Design the upper plate of a small gear movement in a dial caliper. It holds the arbors' top pivots, and the dial's base is centred on it, so that the scale stays true to the needle.

All positions are from the needle's axis, x along the beam:
- needle pivot, 1.97 mm, at (0, 0);
- two arbor pivots, 1.27 mm, at (±9.00, 0.09), ending 1.0 mm above the plate's underside;
- two pillars below, spigots 2.05 mm, pressed in at (0, ±5);
- three screws that hold the lower plate, heads 3.2 mm, at (0, 10.3) and (±2.6, -10.3), driven from above once this plate is on;
- dial base around the plate, bored 23.06 mm about the needle's axis; it should fit with 0.06 mm of play;
- a 0.55 mm pin, pushed down through the plate at (-9.00, 1.79) during assembly to hold a wound spring.

The turning dial passes 1.25 mm above the plate's underside. Forces stay below 1 N, and oil is applied once. 30,000 are needed each year.

The dial base must centre on the needle, so I make the plate's two ends arcs of a 23 mm circle about the needle's hole. They fit the 23.06 mm bore with the play asked for. The sides are cut straight, 15 mm apart, with 1 mm corner radii, which leaves the lower plate's screws open to the driver, their heads 1.2 mm clear of the sides.

At 1 mm thick it ends level with the arbors and stays 0.25 mm under the dial. C260 brass stamps cleanly and bears well on steel pivots. The bearing holes are finished after stamping, in one jig: 1.3 mm for the arbors and 2 mm for the needle, which gives 0.03 mm of running clearance. A 0.2 mm countersink round each holds its drop of oil.

The pillar holes are 2 mm, so the 2.05 mm spigots press in. The setting pin gets a 0.6 mm hole, which leaves 0.55 mm of metal to the nearest oil sink.

The part in CadQuery (millimetres):

```python
"""Bridge."""

import cadquery as cq
from math import pi, sqrt

TENTH = 2.54
CHANNEL_HIGH = 4.5
MODULE = 0.3
SHIFT = 0.35
PINION_Z, WHEEL_Z, CENTRE_Z = 12, 49, 11
PITCH = TENTH * WHEEL_Z / CENTRE_Z / PINION_Z
RACK_W = 2.8
BORE = 2
ARBOR_BORE = 1.3
PINION_R = PITCH * PINION_Z / (2 * pi)
CENTRES = MODULE * (WHEEL_Z + CENTRE_Z) / 2
PITCH_LINE = CHANNEL_HIGH - RACK_W + MODULE
ARBOR_Y = PITCH_LINE - SHIFT * MODULE - PINION_R
ARBOR_X = sqrt(CENTRES**2 - ARBOR_Y**2)
PLATE_T = 1
PLATE_D = 23
PLATE_W = 15
OIL_SINK = 0.2
ARBORS = [(-ARBOR_X, ARBOR_Y), (ARBOR_X, ARBOR_Y)]
PILLARS = [(0, 5), (0, -5)]
SETTING_R, SETTING_HOLE = 1.7, 0.6  # the setting pin's hole: its distance from the arbor's axis, and its diameter
BRIDGE_SETTING = (-ARBOR_X, ARBOR_Y + SETTING_R)


def bridge_outline():
    """Its ends are arcs about the needle, and centre the dial base"""
    r, y = PLATE_D / 2, PLATE_W / 2
    x = sqrt(r**2 - y**2)
    return (
        cq.Workplane("XY")
        .moveTo(-x, -y)
        .lineTo(x, -y)
        .threePointArc((r, 0), (x, y))
        .lineTo(-x, y)
        .threePointArc((-r, 0), (-x, -y))
        .close()
    )


def bearings(plate, arbor_bore):
    """The pillars' holes, and three bearings with sinks that keep their drop of clock oil"""
    plate = plate.faces(">Z").workplane(origin=(0, 0, 0)).pushPoints(PILLARS).hole(BORE)
    for places, d in ((ARBORS, arbor_bore), ([(0, 0)], BORE)):
        plate = plate.pushPoints(places).cskHole(d, d + 2 * OIL_SINK, 90)
    return plate


bridge = bridge_outline().extrude(PLATE_T).edges("|Z").fillet(1)
bridge = bearings(bridge, ARBOR_BORE)
bridge = bridge.pushPoints([BRIDGE_SETTING]).hole(SETTING_HOLE)

result = bridge
```
